A processor module in a survey drone gives off 12 W inside a nose that is ventilated through slits, and this part passes that heat to the air of a small fan. The module's flat top is 50 by 60 mm; from its centre, two M3 threads lie at (0, ±24). The fan, 40 mm square and 10 mm thick, moves 11 m³/h in free air and sits centred on the far side, held by two M3 x 16 screws at (16, 16) and (-16, -16). Each of 15,000 aircraft a year has one.

All the features except the holes run one way, so the part is a sawn length of extruded 6063 aluminium, with the holes drilled and tapped in a jig. It is 48 by 56 mm, which covers nearly all of the module's top.

The base is 3 mm thick and carries seven fins, 9 mm high. Five are 1.4 mm thick. The outer two are 6 mm, because the fan's screws thread into them: that leaves 1.5 mm of metal each side of an M3 thread. Outside them the base is bare, so the heads of the two screws into the module have room.

Between the outer fins, fins and base offer about 0.0061 m² to the fan's air; the outer fins' far sides and the bare strips lie outside its stream and are not counted. At an assumed 50 W/m²K, 12 W warms the sink by about 39 K, still to be tested with the fan in place. Anodising protects it from damp intake air.

The part in CadQuery (millimetres):

```python
"""Heat sink."""

import cadquery as cq

M3_CLEAR = 3.4
SINK_L, SINK_W, SINK_BASE, SINK_H, SINK_HOLES = 48, 56, 3, 12, [(0, 24), (0, -24)]
FAN_HOLES = [(16, 16), (-16, -16)]

FINS = [(16, 6), (9, 1.4), (4.5, 1.4), (0, 1.4), (-4.5, 1.4), (-9, 1.4), (-16, 6)]  # middle, thickness; the outer two take the fan's screws
SINK_SECTION = ([(-SINK_W / 2, SINK_BASE), (-SINK_W / 2, 0), (SINK_W / 2, 0), (SINK_W / 2, SINK_BASE)]
                + [p for y, t in FINS for p in ((y + t / 2, SINK_BASE), (y + t / 2, SINK_H), (y - t / 2, SINK_H), (y - t / 2, SINK_BASE))])

sink = (
    cq.Workplane("YZ")
    .polyline(SINK_SECTION)
    .close()
    .extrude(SINK_L / 2, both=True)
    .copyWorkplane(cq.Workplane("XY"))
    .pushPoints(SINK_HOLES)
    .circle(M3_CLEAR / 2)
    .cutBlind(SINK_BASE)
    .copyWorkplane(cq.Workplane("XY"))
    .pushPoints(FAN_HOLES)
    .circle(3 / 2)
    .cutBlind(SINK_H)
)

result = sink
```
